A dog drops a wet felt ball, 48 to 50 mm across and 28 g, into this bowl on top of a ball launcher, and the ball has to roll by itself into an upright throat. Heights are from the floor, on the throat's axis. Below, the throat enters a socket of 60.4 mm bore whose floor is 138.4 up and whose mouth, 142 up, flares by 0.9 mm a side; the socket stands on another housing part and may be a millimetre or two off at assembly. Above, the housing's top passes 183 up and falls 12.5° toward the rear. Its opening is about 155 mm across, with a ledge 1.5 mm deep and 3 mm wide round the edge. Four seats for upright 2.9 mm tapping screws from below lie 26 mm under the top and 7.5 mm inside the ledge, 60° and 135° round from the rear on each side. We need 50,000 a year.

The ball must never come to rest, so the floor falls to the throat from every side. Toward the rear, where the sloping top leaves least height, the first third still averages about 12°. The throat's edge has a 5 mm radius and the rim 2.5 mm, kind to felt and to a dog's nose.

I mould it in ABS, about 2 mm thick, with the core forming hollow and throat together. Under the rounding of the throat's edge the wall narrows to about 1.3 mm at the rear, which is enough for a 28 g ball. Water does it no harm.

The throat is 55 mm inside and 59 mm outside, which leaves 0.7 mm a side in the socket. It ends 139 mm up, 0.6 mm short of the socket's floor, so the bowl hangs on its ledge and not on the socket. With that play and the socket's flare of 0.9 mm, a 0.8 mm chamfer lets it find the way in from 2.4 mm off.

Four bosses reach down to the screw seats. They are hollow up to the bowl's wall, which avoids the worst sinks in the visible surface. Their own walls are still about 2 mm at the root, as thick as the bowl's, where some 60% of that is the rule, so faint rings may show; a fine texture in the hollow hides them.

The model, in FreeCAD:

```python
"""Bowl, where it stands in the launcher: z is up from the floor, y runs to the rear, and the throat's axis stands at y = 27.
TOP_Z is the top's height at y = 0. The skin is the housing's outside, and the housing's tabs carry the screw seats."""

import math
import FreeCAD as App
import Part
from FreeCAD import Vector


def sin(degrees):
    return math.sin(math.radians(degrees))


def cos(degrees):
    return math.cos(math.radians(degrees))


def tan(degrees):
    return math.tan(math.radians(degrees))


SIDES = (1, -1)  # the launcher's left (+x) and right
DRAFT, RIB_DRAFT = 1, 0.5
WALL = 2  # of the inner mouldings
PLAY = 0.2  # a side, between mouldings
PILOT = 2.3
BOSS_D = 6.2
BODY_ROWS = [  # z, half width, front, rear, y of the widest place
    (16, 103, -128, 128, -1),
    (80, 100.5, -117, 125.5, 4),
    (145, 93, -96, 116, 10),
    (210, 75.5, -48, 87, 16),
]
BODY_FULLNESS = 2.2  # 2 would be an ellipse
LOBE_AT, LOBE_SIZE, LOBE_TURN = (53.5, -1, 9), (59.5, 114, 67.5), 18.5
LOBE_WEIGHT, LOBE_BLEND = 0.6, 0.11
TOP_Z = 189
TOP_SLOPE = 12.5
TOP = App.Placement(Vector(0, 0, TOP_Z), App.Rotation(Vector(1, 0, 0), -TOP_SLOPE))
LEDGE_DEEP = 1.5
RIM_SEAM, RIM_OPENING = 5, 8  # the bowl's seam and its opening, inside the skin
TAB_TURNS = (60, 135)
TAB_DROP = 26
TAB_SCREW = 7.5
BORE_R = 27.5
TUBE_R = BORE_R + WALL
THROAT_Y = 27
BOWL_FLOOR, SPIGOT_END = 146, 139
BOWL_ROWS = [(0, 0), (0.3, 0.14), (0.6, 0.38), (0.85, 0.7), (1, 1)]  # shares of the way out and up, from throat to rim
BOWL_INSET, BOWL_EDGE_R, THROAT_EDGE_R = 10.5, 2.5, 5
SPIGOT_LEAD = 0.8
UP = Vector(0, 0, 1)


def body_row(z):
    """The egg's sizes at z, on one cubic through the rows."""
    weights = [math.prod((z - b[0]) / (a[0] - b[0]) for b in BODY_ROWS if b is not a) for a in BODY_ROWS]
    return [sum(w * row[k] for w, row in zip(weights, BODY_ROWS)) for k in range(1, 5)]


def beyond_skin(x, y, z):
    """Zero on the skin and negative inside it."""
    half, front, rear, widest = body_row(z)
    reach = widest - front if y < widest else rear - widest
    egg = (abs(x / half) ** BODY_FULLNESS + abs((y - widest) / reach) ** BODY_FULLNESS) ** (1 / BODY_FULLNESS) - 1
    dx, dy, dz = abs(x) - LOBE_AT[0], y - LOBE_AT[1], z - LOBE_AT[2]
    spot = dx * cos(LOBE_TURN) + dy * sin(LOBE_TURN), dy * cos(LOBE_TURN) - dx * sin(LOBE_TURN), dz
    lobe = LOBE_WEIGHT * (math.hypot(*(p / size for p, size in zip(spot, LOBE_SIZE))) - 1)
    return min(egg, lobe) - max(LOBE_BLEND - abs(egg - lobe), 0) ** 3 / (6 * LOBE_BLEND**2)


def under_skin(inset, z, turn, slope=0):
    """The point that lies inset under the skin, turn degrees round from the rear, in the plane through z that falls rearward by slope."""
    r, step = 80, 0.01
    for _ in range(14):
        x, y, up = r * sin(turn), THROAT_Y + r * cos(turn), z - (THROAT_Y + r * cos(turn)) * tan(slope)
        here = beyond_skin(x, y, up)
        rise = math.hypot(*(beyond_skin(*near) - here for near in ((x + step, y, up), (x, y + step, up), (x, y, up + step)))) / step
        r -= here / rise + inset
    return Vector(x, y, up)


def outline(inset, z, slope, count):
    """Points all round the skin; they stand closer together at the front."""
    turns = [360 * k / count for k in range(count // 2 + 1)]
    half = [under_skin(inset, z, turn + 14 * sin(turn), slope) for turn in turns]
    return half + [Vector(-p.x, p.y, p.z) for p in half[-2:0:-1]]


def lofted(sections):
    """A smooth solid through closed splines."""
    wires = []
    for points in sections:
        curve = Part.BSplineCurve()
        curve.interpolate(Points=points, PeriodicFlag=True, Parameters=[float(k) for k in range(len(points) + 1)])
        wires.append(Part.Wire([curve.toShape()]))
    return Part.makeLoft(wires, True, False, False, 8)


def rim_plug(inset, below, above):
    """An upright body on the top's outline, between two heights over the top."""
    return lofted([[p + UP * up for p in outline(inset, TOP_Z, TOP_SLOPE, 32)] for up in (-below, above)])


def peg(at, way, d, long, draft):
    """A round boss or pin that starts at a point with the diameter d and widens along its way by the draft."""
    return Part.makeCone(d / 2, d / 2 + long * tan(draft), long, at, way)


def pilot(at, way, deep, d=PILOT):
    """The drafted hole in which a tapping screw forms its thread."""
    return peg(at, way, d + 0.1, deep, -RIB_DRAFT)


def bowl_tabs():
    """A plane on top of each tab's foot, under the opening's edge, with x pointing inward."""
    planes = []
    for turn in (side * turn for side in SIDES for turn in TAB_TURNS):
        before, edge, after = (under_skin(RIM_OPENING, TOP_Z, turn + more, TOP_SLOPE) for more in (-2, 0, 2))
        inward = Vector(after.y - before.y, before.x - after.x, 0)
        planes.append(App.Placement(edge - UP * TAB_DROP, App.Rotation(Vector(1, 0, 0), inward)))
    return planes


def dish(under):
    """The bowl's hollow, or the body that lies so far under it."""
    rim = outline(BOWL_INSET - under, TOP_Z, TOP_SLOPE, 32)
    toward = [Vector(p.x, p.y - THROAT_Y, 0).normalize() for p in rim]
    throat = [Vector(0, THROAT_Y, BOWL_FLOOR - under) + way * (BORE_R - 2 + under / 2) for way in toward]
    sections = [[Vector(a.x + (b.x - a.x) * out, a.y + (b.y - a.y) * out, a.z + (b.z - a.z) * up) for a, b in zip(throat, rim)] for out, up in BOWL_ROWS]
    return lofted([*sections, [p + UP * 3 for p in outline(BOWL_INSET - under - 1.3, TOP_Z, TOP_SLOPE, 32)]])


spigot = Vector(0, THROAT_Y, SPIGOT_END)
bowl = dish(WALL + PLAY).fuse(rim_plug(RIM_SEAM + PLAY, LEDGE_DEEP, 1))
over_top = Part.makeBox(300, 300, 50, Vector(-150, -150, 0)).transformed(TOP.toMatrix())
bowl = bowl.cut(over_top)
bowl = bowl.fuse(peg(spigot, UP, 2 * TUBE_R, 12, DRAFT))
bowl = bowl.makeChamfer(SPIGOT_LEAD, min(bowl.Faces, key=lambda f: f.CenterOfMass.z).Edges)
feet = [plane.multVec(Vector(TAB_SCREW, 0, 0)) for plane in bowl_tabs()]
bowl = bowl.fuse([peg(at, UP, BOSS_D - 0.4, TAB_DROP - 5, RIB_DRAFT).cut(pilot(at, UP, TAB_DROP)) for at in feet])  # bosses, hollow up to the wall
bowl = bowl.cut(dish(0))
bowl = bowl.cut(peg(spigot, UP, 2 * BORE_R, 15, DRAFT))
middle = Part.Vertex(0, THROAT_Y, BOWL_FLOOR + 10)
hollow = min((f for f in bowl.Faces if isinstance(f.Surface, Part.BSplineSurface)), key=lambda f: f.distToShape(middle)[0])
bowl = bowl.makeFillet(THROAT_EDGE_R, [e for e in hollow.Edges if e.BoundBox.ZMax < BOWL_FLOOR + 5])
top = max((f for f in bowl.Faces if isinstance(f.Surface, Part.Plane)), key=lambda f: f.CenterOfMass.z)
opening = min(top.Wires, key=lambda w: w.BoundBox.XLength)
bowl = bowl.makeFillet(BOWL_EDGE_R, opening.Edges)

result = bowl
Part.show(result)
```
